We need the lower shell of a small unmanned survey boat, 200 a year at a tender price, for fresh water and stony banks. Measure x forward from the transom, y to port and z up from the ground; nothing goes below z = 0.

The deck's skirt is 1,026 × 526 mm outside and 2.2 mm thick, and ends at z = 178. Your rim laps inside it by about 15 mm, with 1 mm left for adhesive.

Two drive pods lie fore and aft at y = ±148, z = 40, and reach forward to x = 250. Each has a flat top, 98 mm wide, that bolts up at z = 90 with M4 screws at x = 62 and 106, 44 mm either side of its axis. Inside the shell, a 5 mm ABS plate with blind nuts is bedded in elastic sealant over each pod; it takes the screws and seals their holes. Each pushes with 100 N and draws its water from below.

A vertical instrument tube of 190 mm bore opens through the bottom at x = 396.

The shell must seal, hold two pods high in the bottom and stay cheap at 200 a year. Hand-laid laminate would be lighter but costs hours per boat, so I form ABS: 5 mm sheet, drawn to a 3 mm wall in one hollow tool.

Each pod gets a tunnel with a level roof at z = 90. Its inboard side stands 53.5 mm from the pod's axis there, which leaves 4.5 mm beside the pod's top, and leans 3° so that the shell leaves the tool. From about x = 190 the roof ramps down over the intake and meets the bottom ahead of it.

Each tunnel's roof and ramp run on outboard through the hull's side. A second side there would leave a narrow strip of bottom outboard of the tunnel, and that would miss the 3 mm wall. The tool's groove for it would be about 21 mm wide, 28 mm deep and 67 mm round, so even untouched 5 mm sheet would thin there to 5 × 21 / 67 = 1.6 mm on average.

Between the tunnels runs a flat keel pad, about 220 mm wide at the well, so the 190 mm hole lies wholly on flat material. From the pad the bottom rises to the chines. Chines, and the edges where the tunnels run out through side and transom, are rounded to 5.5 mm, and the tunnels' edges along the bottom to 6 mm, because sheet thins at sharp corners.

The rim is trimmed at z = 193 for the 15 mm lap. The well's hole and eight 4.5 mm screw holes are cut after forming.

The model, in build123d:

```python
"""Hull."""

import functools
import math
from build123d import *

PORT, STARBOARD = 1, -1
SIDES = (PORT, STARBOARD)
GLUE = 0.15  # bond line of flat and cut faces
SEAM, NIB = 1, 20  # bond line against a shell's free face, filled with adhesive, and the nibs that keep it
WALL, HULL_WALL = 2.2, 3  # of the deck, drawn from 3 mm sheet, and of the hull, from 5 mm
LENGTH, BEAM = 1050, 550
FENDER_W = 12
SHEER_Z = 200  # top of the fender
CORNER_R = 12
SHEER = (0, 235, 720, 350, BEAM / 2 - FENDER_W, LENGTH - 2 * FENDER_W)
SHOULDER, SHOULDER_Z = (119, 219, 606, 412, 224, 937), 276
FOOT, FOOT_Z = (8, 214, 352, 900, 186, 852), -5  # the topsides, carried on down past the keel
RIM_Z = 193
KNUCKLE_Z = 178
LAP_DRAFT = 1
DECK_LINE = ((0, 233), (262, 270), (600, 274), (760, 270), (1040, 255))
DECK_BLEND, SHOULDER_R = 400, 4
KEEL_Z, KEEL_SLOPE = 20, 1.5  # the keel pad at the transom, and its fall toward the bow
BOTTOM = ((-20, 0, 116, 192, 63), (130, 0, 116, 192, 61), (280, 0, 116, 191, 60), (430, 0, 116, 189, 62), (580, 0, 106, 184, 70),
          (730, 2, 74, 164, 86), (880, 30, 36, 120, 113), (1030, 104, 16, 64, 148))
CHINE_R, TUNNEL_EDGE_R = 5.5, 6  # where they cross, the chine's round runs over the tunnel's, so it is the smaller
# The first is from a pod's axis to the tunnel's inboard side, at the roof; outboard the tunnel is open
TUNNEL_IN, TUNNEL_DRAFT, TUNNEL_R, TUNNEL_RAMP = 53.5, 3, 4, ((190, 90), (340, 5))
PLINTH_X = 162
PAD_Z = 263
PAD_EDGE = 185
PAD_FLARE = 47
WELL_X = 396
WELL_BORE = 190
BULKHEAD_T = 2
FORE_BULKHEAD_X = 520
TAB = 30
TAB_PLAY = 0.2
CHEEK_NIB_X = (545, 620, 695)
BATTERY_X, BATTERY_Z, BATTERY_TILT, BATTERY = 579, 50, 35, (120, 135, 190)
TRAY_T = 2
TRAY_PLAY = 1
TRAY_HALF = BATTERY[0] / 2 + TRAY_PLAY
TRAY_W = BATTERY[1] + 6
TRAY_TABS = (40, 125)
CHEEK_T, CHEEK_TAB_Z = 3, 60
CHEEK_TOP, CHEEK_WINDOW = ((525, 130), (622, 70), (690, 162), (836, 162), (836, 110)), ((690, 45), (740, 125), (812, 125), (775, 55))
MAT_T = 2
FUSE_SHELF_X = 785
FUSE_SHELF_Z = 150
SHELF_T = 3
POD_X, POD_Y, POD_Z = 50, 148, 40
FOOT_TOP = 50
POD_SCREW_Y, POD_SCREW_Z = 44, (12, 56)


def tan(degrees):
    return math.tan(math.radians(degrees))


def keel_z(x):
    return KEEL_Z - x * tan(KEEL_SLOPE)


POD_SCREWS = [(POD_X + z, side * POD_Y + way * POD_SCREW_Y) for side in SIDES for way in SIDES for z in POD_SCREW_Z]
ROOF_Z = POD_Z + FOOT_TOP
BATTERY_AT = Location((BATTERY_X, 0, BATTERY_Z), (0, BATTERY_TILT, 0))
TRAY_AT = BATTERY_AT * Pos(-TRAY_PLAY, 0, -TRAY_T - MAT_T)


def plan(stern, quarter, centre, radius, half, bow, inset=0.0, corner=CORNER_R):
    """A plan outline: transom, straight sides, an arc to the square bow, rounded corners."""
    middle, start = Vector(centre, half - radius), Vector(stern, quarter)
    reach = start - middle
    touch = math.atan2(reach.Y, reach.X) - math.acos(radius / reach.length)
    end = math.acos((bow - centre) / radius)
    arc = [middle + Vector(math.cos(a), math.sin(a)) * radius for a in (touch, (touch + end) / 2, end)]
    with BuildSketch() as outline:
        with BuildLine():
            for side in SIDES:
                ThreePointArc(*[(p.X, side * p.Y) for p in arc])
                Line((stern, side * quarter), (arc[0].X, side * arc[0].Y))
            Line((stern, quarter), (stern, -quarter))
            Line((bow, arc[2].Y), (bow, -arc[2].Y))
        make_face()
        ends = outline.vertices().group_by(Axis.X)
        fillet(ends[0] + ends[-1], corner)
        if inset:
            offset(amount=-inset)
    return outline.sketch


def drawn_in(outline, wider, height, wall):
    """A plan outline moved in so far that the slopes from it to the wider one lie one wall deeper."""
    def step(run):
        return wall * math.hypot(1, run / height)

    def cheek(stern, quarter, centre, radius, half, bow):
        return (centre + half - radius) / math.sqrt(2) + radius

    stern, quarter, centre, radius, half, bow = outline
    aft, corner, _, _, side, nose = (step(a - b) for a, b in zip(outline, wider))
    back = (step(cheek(*outline) - cheek(*wider)) - side) * math.sqrt(2)
    return stern + aft, quarter - corner, centre - back, radius - side, half - side, bow - nose


def rounded(points, radii, inset=0.0):
    """A polygon with a radius at each corner, drawn in by inset."""
    with BuildSketch() as outline:
        with BuildLine():
            Polyline(*points, close=True)
        make_face()
        for point, radius in zip(points, radii if isinstance(radii, tuple) else [radii] * len(points)):
            fillet(outline.vertices().sort_by_distance(Vector(point))[0], radius)
        if inset:
            offset(amount=-inset)
    face = outline.sketch.face()
    return face if face.normal_at().Z > 0 else -face


def stack(*levels):
    """A ruled solid through (z, outline) levels."""
    return Solid.make_loft([outline.faces()[0].outer_wire().moved(Pos(0, 0, z)) for z, outline in levels], ruled=True)


@functools.cache
def deck_body(wall=0.0):
    """The deck without its seats; with wall, the room under it. The knuckle drops 0.36 wall so that the slopes are one wall thick too."""
    drop, inner = 40, drawn_in(SHOULDER, SHEER, SHOULDER_Z - SHEER_Z, wall)
    with BuildPart() as body:
        add(stack((SHEER_Z - drop - wall, plan(*SHEER, inset=wall - drop * tan(LAP_DRAFT))),
                  (SHEER_Z - 0.36 * wall, plan(*SHEER, inset=wall)), (SHOULDER_Z, plan(*inner, corner=CORNER_R - wall))))
        with BuildPart(mode=Mode.SUBTRACT):
            with BuildSketch(Plane.XZ):
                with BuildLine():
                    line = [(x, z - wall) for x, z in DECK_LINE]
                    FilletPolyline(*line, radius=DECK_BLEND)
                    Polyline(line[-1], (line[-1][0], 300), (0, 300), line[0])
                make_face()
            extrude(amount=BEAM, both=True)
            with BuildSketch(Plane.YZ):
                edge, level = PAD_EDGE + wall * tan(45 - PAD_FLARE / 2), PAD_Z - wall
                Polygon((edge, level), (edge - 40 * tan(PAD_FLARE), level - 40), (BEAM, level - 40), (BEAM, level), align=None)
                mirror(about=Plane.YZ)
            extrude(amount=DECK_LINE[1][0], mode=Mode.SUBTRACT)
        top = body.faces().filter_by(lambda f: f.bounding_box().min.Z > SHEER_Z + 10)
        shoulder = [e for e in top.edges() if sum(e in f.edges() for f in top) == 1]
        fillet([e for e in shoulder if e.center().X > PLINTH_X or e.bounding_box().min.Z > level - 0.1], SHOULDER_R - wall)
    return body.part.solid()


@functools.cache
def hull_form(wall=0.0):
    """The lower hull as its tool shapes it; with wall, its inner face. The factors on wall keep the sloping faces one wall thick."""
    def bordering(edges, count):
        """Those of the edges that border so many faces of the underside."""
        under = form.faces().filter_by(lambda f: f.bounding_box().max.Z < KNUCKLE_Z - 10)
        return [e for e in edges if sum(e in f.edges() for f in under) == count]
    lap = WALL + SEAM + wall - (SHEER_Z - RIM_Z) * tan(LAP_DRAFT)
    tighter = max(wall - 1, 0)  # the thick sheet's inside corners are 1 mm rounder than concentric
    rim = [(z, plan(*SHEER, inset=lap + (RIM_Z - z) * tan(LAP_DRAFT))) for z in (KNUCKLE_Z + 0.42 * wall, RIM_Z + 12 + wall)]
    with BuildPart() as form:
        add(stack((FOOT_Z, plan(*drawn_in(FOOT, SHEER, KNUCKLE_Z - FOOT_Z, 1.05 * wall), corner=CORNER_R - wall)), *rim))
        sections = []
        for x, rise, pad, flat, chine in BOTTOM:
            half = [(pad, keel_z(x) + rise), (flat, chine), (BEAM, chine)]
            with BuildSketch(Plane.YZ.offset(x), mode=Mode.PRIVATE) as water:
                with BuildLine():
                    FilletPolyline(*[(-y, z) for y, z in half[::-1]], *half, radius=15)
                    Polyline((BEAM, chine), (BEAM, -40), (-BEAM, -40), (-BEAM, chine))
                make_face()
                if wall:
                    offset(amount=wall * math.hypot(1, rise / 150, x / 3200), kind=Kind.INTERSECTION)
            sections.append(water.sketch.face().outer_wire())
        add(Solid.make_loft(sections), mode=Mode.SUBTRACT)
        (x0, roof), (x1, end) = TUNNEL_RAMP
        with BuildPart(mode=Mode.PRIVATE) as tunnel:
            with BuildSketch(Plane.XZ):
                with BuildLine():
                    FilletPolyline((-30, roof + wall), (x0 + wall / 4, roof + wall), (x1 + 2 * wall, end), radius=60 + wall)
                    Polyline((x1 + 2 * wall, end), (-30, end), (-30, roof + wall))
                make_face()
            extrude(amount=BEAM, both=True)
            with BuildSketch(Plane.YZ.offset(-40)):
                narrow, wide = (TUNNEL_IN + wall + (roof - z) * tan(TUNNEL_DRAFT) for z in (roof + 10, 0))
                # Out through the hull's side: a strip of bottom left there would thin to 1.6 mm
                Polygon((-wide, 0), (BEAM / 2, 0), (BEAM / 2, roof + 10), (-narrow, roof + 10), align=None)
            extrude(amount=LENGTH, mode=Mode.INTERSECT)
            fillet(tunnel.edges().filter_by(lambda e: e.center().Z > end + 1 and e.center().X > 0 and e.center().Y < 0), TUNNEL_R + 0.75 * wall)
        port = tunnel.part.moved(Pos(0, POD_Y, 0))
        add([port, port.mirror(Plane.XZ)], mode=Mode.SUBTRACT)
        fillet(bordering(form.edges(Select.NEW), 2), TUNNEL_EDGE_R - tighter)
        fillet(bordering(form.edges(), 1), CHINE_R - tighter)
    return form.part


def room_in(frame, gap, deck=False):
    """The room in the shells, less a bond line, on the plane of a frame; with deck, on a plane athwart and up to the deck."""
    pieces = [(hull_form(HULL_WALL + gap), -BEAM, RIM_Z + SEAM if deck else BEAM)]
    if deck:
        pieces.append((deck_body(WALL + gap), RIM_Z + SEAM, BEAM))
    with BuildSketch() as room:
        for shell, low, high in pieces:
            window = Face.make_rect(4 * LENGTH, high - low).moved(Pos(0, (low + high) / 2))
            add(window.intersect(shell.moved(frame.inverse())).faces())
    return room.sketch


def bedded(frame, upright, level=(), deck=False):
    """That room less the seam, with nibs that stand on the shells where these upright and level lines cross its edge."""
    full, drawn_back = room_in(frame, GLUE, deck), room_in(frame, SEAM, deck)
    with BuildSketch() as outline:
        for at, size in [*[((x, 0), (NIB, 2 * BEAM)) for x in upright], *[((0, y), (2 * BEAM, NIB)) for y in level]]:
            with Locations(at):
                Rectangle(*size)
        add(full, mode=Mode.INTERSECT)
        add(drawn_back)
    return outline.sketch


def make_cheek():
    """Another part, a stringer that is bonded to the bottom inside the shell; the result does not use it."""
    outline, aft = bedded(Plane.XZ.offset(TRAY_W / 2 + CHEEK_T).location, CHEEK_NIB_X), FORE_BULKHEAD_X + BULKHEAD_T
    with BuildPart() as cheek:
        with BuildSketch():
            Polygon((aft, -10), (CHEEK_TOP[-1][0] - 70, -10), *CHEEK_TOP[::-1], (aft, CHEEK_TOP[0][1]), align=None)
            add(outline, mode=Mode.INTERSECT)
            add(rounded(CHEEK_WINDOW, 10), mode=Mode.SUBTRACT)
            with Locations((aft, CHEEK_TAB_Z)):
                Rectangle(2 * BULKHEAD_T, TAB)
            with Locations((FUSE_SHELF_X, FUSE_SHELF_Z - SHELF_T / 2)):
                Rectangle(2 * TAB + TAB_PLAY, SHELF_T + TAB_PLAY, mode=Mode.SUBTRACT)
            with Locations(Pos(TRAY_AT.position.X, TRAY_AT.position.Z) * Rot(0, 0, -BATTERY_TILT)):
                with Locations((0, TRAY_T / 2)):
                    Rectangle(TAB + TAB_PLAY, TRAY_T + TAB_PLAY, mode=Mode.SUBTRACT)
                with Locations(*[(TRAY_HALF + TRAY_T / 2, z) for z in TRAY_TABS]):
                    Rectangle(TRAY_T + TAB_PLAY, TAB + TAB_PLAY, mode=Mode.SUBTRACT)
        extrude(amount=CHEEK_T)
    return cheek.part


cheek = make_cheek()

with BuildPart() as hull:
    add(hull_form())
    add(hull_form(HULL_WALL), mode=Mode.SUBTRACT)
    split(bisect_by=Plane.XY.offset(RIM_Z), keep=Keep.BOTTOM)
    with Locations((WELL_X, 0, 0)):
        Cylinder(WELL_BORE / 2, 80, mode=Mode.SUBTRACT)
    with Locations(*[(x, y, ROOF_Z) for x, y in POD_SCREWS]):
        Cylinder(4.5 / 2, 10, mode=Mode.SUBTRACT)

result = hull.part
```
